A rover's sample carousel hangs on an upright spindle, and this part holds it up. The spindle ends in an M24 × 1.5 thread that stands 16 mm above the top face of a sealed ball bearing. The bearing's inner ring is 32 mm outside and must be clamped down against a shoulder below it; the outer ring and the seal, flush with it, mustn't be touched. Carousel and samples weigh about 11 kg and shake over rough grass, turning both ways. It has to come off again for service, from above. Only one is needed.

The weight is small, 11 kg or 108 N, so a 6061 nut on a 24 mm thread has ample strength. What matters is that it touches the right ring and doesn't work loose.

I turn it from bar, 38 mm in diameter and 16 mm high, so it uses all of the thread and ends level with the spindle. A nose 31.5 mm in diameter and 1.5 mm high presses on the inner ring alone and lifts the wider body clear of seal and outer ring.

Because the carousel turns both ways, friction in the thread isn't enough. An M4 set screw, 10 mm up, locks the nut on the spindle. Opposite it is a 5 mm hole, 4 mm deep, for a pin spanner, so the round body needs no flats. Both holes are made in a jig.

CAD program (CadQuery, mm):

```python
"""Carousel nut."""

import cadquery as cq

SPINDLE_THREAD = 24
RING_D = 31.5
CAP_D = 38
NUT_H = 16
CAP_SET = 10


def section(points):
    """Half the section of a turned piece, from (diameter, z) points."""
    return cq.Workplane("XZ").polyline([(d / 2, z) for d, z in points]).close()


def locking_holes():
    """For the set screw, and opposite it for a pin spanner."""
    screw = cq.Workplane("YZ", origin=(CAP_D / 2, 0, CAP_SET)).circle(4 / 2).extrude(-CAP_D / 2)
    pin = cq.Workplane("YZ", origin=(-CAP_D / 2, 0, CAP_SET)).circle(5 / 2).extrude(4)
    return screw.union(pin)


nut = section([(SPINDLE_THREAD, 0), (RING_D, 0), (RING_D, 1.5), (CAP_D, 1.5), (CAP_D, NUT_H - 1), (CAP_D - 2, NUT_H), (SPINDLE_THREAD, NUT_H)]).revolve(360, (0, 0, 0), (0, 1, 0))

result = nut.cut(locking_holes())
```
